The dry camera hull of a 300 m ROV needs its cylindrical wall: 120 mm long between the shoulders of two end pieces, 200 mm outside to match them. Thirty a year, in sea water at 3.0 MPa.

Both ends take the same spigot, measured from its shoulder:
- 189.9 mm diameter for the first 10 mm, with four M4 threads at 7 mm, on the diagonals;
- then 187.9 mm diameter, with two 3.5 mm O-rings in grooves from 14 to 26.3 mm;
- end of spigot at 30 mm.

The O-rings must not scrape over screw holes during assembly. Screw heads may not stand out, since a saddle and foam lie close round the hull. The joint is tight, and service staff need a way to start it apart by hand. Keep the mass low. The vehicle's anodes guard the tube through its screws, so the screws must touch bare metal.

Extruded 6061-T6 tube is close to size already, so it is bored from both ends, drilled, and hard anodised against the sea. The countersinks are masked from the anodising, so that the screws connect the tube to the anodes.

The bore is 188 mm at the seals. Each mouth opens to 190 mm for 10.5 mm, followed by a 2.5 mm lead-in, so the O-rings pass the screw holes without touching and are squeezed only beyond them. Four countersunk M4 holes sit 7 mm from each end.

Between the spigots, from 31 to 89 mm, the wall is thinned from 6 to 3 mm, which saves 0.28 kg. Hoop stress there is 3.0 x 100 / 3 = 100 MPa. The end load of 94 kN on 1,857 mm² adds 51 MPa along the tube. Both are well under the 240 MPa yield. Pressure from outside can also buckle a thin tube. Taken as 3 mm thick over its whole 120 mm, with a mean diameter of 197 mm and a modulus of 69,000 MPa, it buckles at 2.6 x 69,000 x (3/197)^2.5 / (120/197 - 0.45 x (3/197)^0.5) = 9.3 MPa, three times the load.

Two notches in each end, 14 mm wide and 2 mm deep, take a lever to start the joint.

The part in FreeCAD (millimetres):

```python
"""Camera hull tube."""

import math

import FreeCAD as App
import Part
from FreeCAD import Vector

R, WALL, BORE, LENGTH = 100, 6, 94, 120  # bore: radius at the seals
HULL_SCREW_AT = 7
MOUTH_STEP, MOUTH_L, LEAD_IN = 1, 10.5, 2.5  # the screws lie in a wider mouth, so the O-rings pass their holes untouched
WAIST_WALL, WAIST_AT, PRY_W, PRY_DEPTH = 3, 31, 14, 2  # the tubes are thinner between the spigots, and notched for a lever
CHAMFER = 0.5
DIAGONALS = (45, 135, 225, 315)
CLEARANCE = 4.5  # M4
SINK = 9.2  # for ISO 10642 heads


def tube_profile():
    """Half the section of the tube, as (r, z)."""
    mouth = BORE + MOUTH_STEP
    end = [
        (R, CHAMFER),
        (R - CHAMFER, 0),
        (mouth + CHAMFER, 0),
        (mouth, CHAMFER),
        (mouth, MOUTH_L),
        (BORE, MOUTH_L + LEAD_IN),
    ]
    waist = [
        (BORE, LENGTH - WAIST_AT),
        (R - WAIST_WALL, LENGTH - WAIST_AT),
        (R - WAIST_WALL, WAIST_AT),
        (BORE, WAIST_AT),
    ]
    return [*end[::-1], *[(r, LENGTH - z) for r, z in end], *waist]


def screw_cutter(angle, z):
    """A countersunk clearance hole from the round face in toward the axis."""
    out = Vector(math.cos(math.radians(angle)), math.sin(math.radians(angle)), 0)
    r = CLEARANCE / 2
    sink_depth = SINK / 2 - r
    over = 1  # the 90 degree sink starts clear of the round face
    height = Vector(0, 0, z)
    sink = Part.makeCone(SINK / 2 + over, r, sink_depth + over, out * (R + over) + height, -out)
    hole = Part.makeCylinder(r, WALL + 1 - sink_depth, out * (R - sink_depth) + height, -out)
    return sink.fuse(hole)


points = [Vector(r, 0, z) for r, z in tube_profile()]
section = Part.Face(Part.makePolygon([*points, points[0]]))
tube = section.revolve(Vector(0, 0, 0), Vector(0, 0, 1), 360)

for z in (HULL_SCREW_AT, LENGTH - HULL_SCREW_AT):
    for a in DIAGONALS:
        tube = tube.cut(screw_cutter(a, z))

for z in (0, LENGTH):
    corner = Vector(-1.5 * R, -PRY_W / 2, z - PRY_DEPTH)
    tube = tube.cut(Part.makeBox(3 * R, PRY_W, 2 * PRY_DEPTH, corner))

result = tube
Part.show(result)
```
